In a toy hand, one rod pulls two tendon loops, and a sliding yoke joins them. Datum: rod axis at the yoke's lower face, Y up, Z toward the palm side; mm.

- Rod: M2.5, pulls down with up to 92 N. Its nut, 5 across flats and 2.75 high, bears at Y 3 and must not turn. The rod's end stands 2.5 above the nut and moves 2 either way in adjustment.
- Return spring: 9 outside, 7.6 inside, presses on the lower face with 5 to 10 N and needs centring.
- Tendons: 0.8 braid. Each loop comes down at X 7.5 and 22.5, or −7.5 and −22.5, at Z 5.3. It must slide round freely and stay in place when slack.
- One loop may take 86 N alone.
- Guides: ABS rails at X ±6.25, wholly behind Z −0.25, and from Y 12 up joined by ties behind Z −3.5; ribs at Z ±5.05, in front of and behind the foot.
- Room: up to Y 40; ribs at Z 6.45 over X ±10 and ±20.
- Travel 13. Yearly need: 100,000.

Both the tendons and the rails slide on this part, so it is acetal, which runs on ABS and braid without grease. A two-plate mould makes it.

It is a tee. Each arm has a half-round groove of 7.5 mm radius, 1.1 mm wide, so a loop shares its pull between two fingers. A 3 mm lip over each crown keeps a slack tendon down, and a window under the lip lets the cavity form it.

With one loop loaded, 86 N acts 15 mm off the axis: 1,290 N mm. The foot and two runners guide the yoke over 32 mm, which keeps the side thrust to about 43 N. The stem, 11.6 × 3.4 mm, sees 1,290/76 + 2 = 19 MPa from this, and up to 86 × 3.6/22 = 14 MPa more because the tendons pull in front of it. Its corners with the 12.5 mm deep bar are rounded to R3.

A cross pocket keys the nut's flats over a 3 mm wall, and a slot lets the rod be laid in from the side. A 7.2 mm spigot centres the spring.

The part in CadQuery (millimetres):

```python
"""Yoke. A tee with two grooved saddles, round which the tendons slide; its foot holds the rod's nut and centres the spring."""

import math
import cadquery as cq

DRAFT = 3
RIB_DRAFT = 0.6
TRAY_DRAFT = 1
PLAY, SEAT = 0.25, 0.1  # between faces that slide, and faces that only locate
FINGER_PITCH = 15
TENDON_D = 0.8
CORD_SLOT_W = 1.1
ROD_D = 2.5
ROD_TAIL = 2.5
ROD_TRIM = 2
ROD_SEAT = 3  # the slotted wall on which the nut bears
NUT_AF = 5
NUT_H = 2.75
YOKE_T = 6.2
YOKE_STEM_W = 11.6
YOKE_STEM_T = 3.4
YOKE_TOP = 33
YOKE_FOOT_W, YOKE_FOOT_H, YOKE_FOOT_T, RUNNER_L, RUNNER_T, RUNNER_H = 12, 8, 9.6, 6, 1.5, 3  # foot and runners slide between the rails
SADDLE_AT, SADDLE_WALL, YOKE_TIE_H, YOKE_TENDON_Z = 28, 1.3, 2.5, 5.3
SADDLE_R, SADDLES = FINGER_PITCH / 2, (-FINGER_PITCH, FINGER_PITCH)
YOKE_ROOT_R = 3
CORD_LIP_W = 3  # a lip over the crown of each saddle keeps the tendon down in its groove
SPIGOT_D, SPIGOT_L = 7.2, 3


def tan(degrees):
    return math.tan(math.radians(degrees))


def oblong(x0, x1, y0, y1, z=0.0, radius=0.0):
    sketch = cq.Sketch().rect(abs(x1 - x0), abs(y1 - y0))
    if radius:
        sketch = sketch.vertices().fillet(radius)
    return cq.Workplane("XY", origin=((x0 + x1) / 2, (y0 + y1) / 2, z)).placeSketch(sketch)


def open_slot(width, y0, y1, top):
    """A slot with a round floor about the rod's axis, through a wall from y0 to y1."""
    radius = width / 2
    flare = radius + top * tan(TRAY_DRAFT)
    return (
        cq.Workplane("XZ", origin=(0, y0, 0))
        .moveTo(-radius, 0)
        .threePointArc((0, -radius), (radius, 0))
        .lineTo(flare, top)
        .lineTo(-flare, top)
        .close()
        .extrude(y0 - y1)
    )


def yoke_room():
    """A slot for the pull rod and its tail, and across it a pocket whose walls key the nut's flats."""
    top, corner = YOKE_FOOT_T / 2, NUT_AF / math.sqrt(3)
    half = NUT_AF / 2 + SEAT + top * tan(RIB_DRAFT)
    pocket = oblong(-half, half, ROD_SEAT - SEAT / 2, ROD_SEAT + NUT_H + 2 * PLAY, top).extrude(-top - corner - PLAY, taper=RIB_DRAFT)
    return pocket.union(open_slot(ROD_D + 2 * SEAT, -SPIGOT_L - 1, ROD_SEAT + NUT_H + ROD_TAIL + ROD_TRIM + 2 * PLAY, top))


def saddle_outlines(radius, top, z=0.0):
    """For each saddle, a half round that runs on straight to y = top."""
    outlines = cq.Workplane("XY", origin=(0, 0, z))
    for x in SADDLES:
        outlines = (
            outlines.moveTo(x - radius, SADDLE_AT)
            .threePointArc((x, SADDLE_AT - radius), (x + radius, SADDLE_AT))
            .lineTo(x + radius, top)
            .lineTo(x - radius, top)
            .close()
        )
    return outlines


def lip_windows():
    """A notch through the groove's floor and outer wall under each lip, by which the tendon is tucked in."""
    inner, floor = SADDLE_R - CORD_SLOT_W / 2, YOKE_TENDON_Z - TENDON_D / 2
    half, crown = CORD_LIP_W / 2 + CORD_SLOT_W, SADDLE_AT - inner
    spread = YOKE_T * tan(DRAFT)  # the notch is widest at z = 0
    windows = cq.Workplane("XY")
    for x in SADDLES:
        windows = windows.union(
            oblong(
                x - half - spread,
                x + half + spread,
                crown - CORD_SLOT_W - 2 * SADDLE_WALL - spread,
                crown + SADDLE_WALL + spread,
            ).extrude(YOKE_T + 1, taper=DRAFT)
        )
    return (
        windows
        .cut(saddle_outlines(inner, YOKE_TOP, floor).extrude(YOKE_T))
        .cut(saddle_outlines(inner, YOKE_TOP, floor).extrude(-YOKE_T, taper=TRAY_DRAFT))
    )


inner, outer, floor = SADDLE_R - CORD_SLOT_W / 2, SADDLE_R + CORD_SLOT_W / 2, YOKE_TENDON_Z - TENDON_D / 2

foot = (
    oblong(-YOKE_FOOT_W / 2, YOKE_FOOT_W / 2, 0, YOKE_FOOT_H, 0, 1)
    .extrude(YOKE_FOOT_T / 2, taper=TRAY_DRAFT)
    .mirror("XY", union=True)
)
spigot = (
    cq.Workplane("XZ", origin=(0, 1, 0))
    .circle(SPIGOT_D / 2)
    .extrude(SPIGOT_L + 1)
    .faces("<Y")
    .edges()
    .chamfer(1)
)

stem, bar = YOKE_STEM_W / 2, SADDLE_AT - SADDLE_R
tee = (
    cq.Workplane("XY")
    .moveTo(-stem, YOKE_FOOT_H - 1)
    .lineTo(stem, YOKE_FOOT_H - 1)
    .lineTo(stem, bar - YOKE_ROOT_R)
    .tangentArcPoint((YOKE_ROOT_R, YOKE_ROOT_R))
    .lineTo(SADDLES[1], bar)
    .lineTo(SADDLES[1], YOKE_TOP)
    .lineTo(SADDLES[0], YOKE_TOP)
    .lineTo(SADDLES[0], bar)
    .lineTo(-stem - YOKE_ROOT_R, bar)
    .tangentArcPoint((YOKE_ROOT_R, -YOKE_ROOT_R))
    .close()
    .extrude(YOKE_STEM_T, taper=TRAY_DRAFT)
)

groove = (
    saddle_outlines(outer, YOKE_TOP + 1, floor)
    .extrude(YOKE_T)
    .cut(saddle_outlines(inner, YOKE_TOP + 2, floor).extrude(YOKE_T))
)

yoke = (
    foot.union(spigot)
    .union(tee)
    .union(saddle_outlines(outer + SADDLE_WALL, YOKE_TOP).extrude(YOKE_T, taper=TRAY_DRAFT))
    .cut(saddle_outlines(inner - SADDLE_WALL, YOKE_TOP - YOKE_TIE_H, YOKE_T).extrude(SADDLE_WALL - YOKE_T, taper=TRAY_DRAFT))
    .cut(groove)
    .cut(lip_windows())
)

for x in SADDLES:
    crown = SADDLE_AT - inner
    lip = oblong(x - CORD_LIP_W / 2, x + CORD_LIP_W / 2, crown - CORD_SLOT_W, crown + CORD_SLOT_W, floor + TENDON_D + SEAT, 0.5)
    yoke = yoke.union(lip.extrude(SADDLE_WALL))

for way in (-1, 1):
    runner = oblong(way * (YOKE_FOOT_W / 2 - RUNNER_T), way * YOKE_FOOT_W / 2, YOKE_TOP - RUNNER_L - 1, YOKE_TOP - 1, 0, 0.5)
    yoke = yoke.union(runner.extrude(-RUNNER_H, taper=TRAY_DRAFT))

result = yoke.cut(yoke_room())
```
